We need a crosspiece near the back of the trolley's load platform. It ties the two sides together, stops soft loads from sagging through, and holds the rear ends of two wire wings.

The platform's sides are 15.9 mm round steel tubes with their centres 214.65 mm apart. The crosspiece is joined to them permanently, on their centreline level. Flat cases rest on the sides, so it mustn't stand higher than they do.

Each wing has a 4 mm wire pin that enters from the front, 47 mm either side of the middle. The pin turns there, reaches 5 mm behind the crosspiece's axis and pushes backward with about 24 N. A soft sack may put half of its 40 kg on the middle. Rain and road dirt get at it. Quantity: 100,000 a year.

Half of a 40 kg sack is 196 N. Over the 199 mm between the sides that bends the middle with 196 × 199 / 4 = 9.7 Nm. A 12.7 × 1 mm tube has a modulus of 100 mm³, so it sees about 98 MPa, which is modest for S355 steel. Its top also stays 1.6 mm below the sides, clear of flat cases.

Both ends are coped to the sides' 15.9 mm curve, so the tube seats itself and gives the torch a close seam. It measures 203.7 mm over the ears.

The wing holes are 4.5 mm and go through the front wall only. The pins can then press on the inside of the back wall, which holds them. The holes lie at mid-height, where the sack's bending is least. The tube is welded in before powder coating.

The part in CadQuery (millimetres):

```python
"""Cross tube."""

import cadquery as cq

TUBE = 15.875
SMALL_TUBE = 12.7
WALL = 1
WIRE_HOLE = 4.5
WASHER = 1
PIVOT_GAP = WASHER + 0.8  # room for a flat and a wave washer between the platform's sides and the trolley's uprights, which stand FRAME_Y from the middle
FRAME_Y = 125
INNER_Y = FRAME_Y - TUBE - PIVOT_GAP  # from the middle to the centre of each of the platform's sides
CROSS_L = 2 * INNER_Y - 11  # over the ears of its coped ends
WING_Y = 47

cross = (
    cq.Workplane("XZ")
    .circle(SMALL_TUBE / 2)
    .circle(SMALL_TUBE / 2 - WALL)
    .extrude(CROSS_L / 2, both=True)
)

# coped to the platform's sides
copes = (
    cq.Workplane("YZ")
    .pushPoints([(-INNER_Y, 0), (INNER_Y, 0)])
    .circle(TUBE / 2)
    .extrude(TUBE / 2, both=True)
)

# for the wings, front wall only
wire_holes = (
    cq.Workplane("YZ")
    .pushPoints([(-WING_Y, 0), (WING_Y, 0)])
    .circle(WIRE_HOLE / 2)
    .extrude(SMALL_TUBE)
)

result = cross.cut(copes).cut(wire_holes)
```
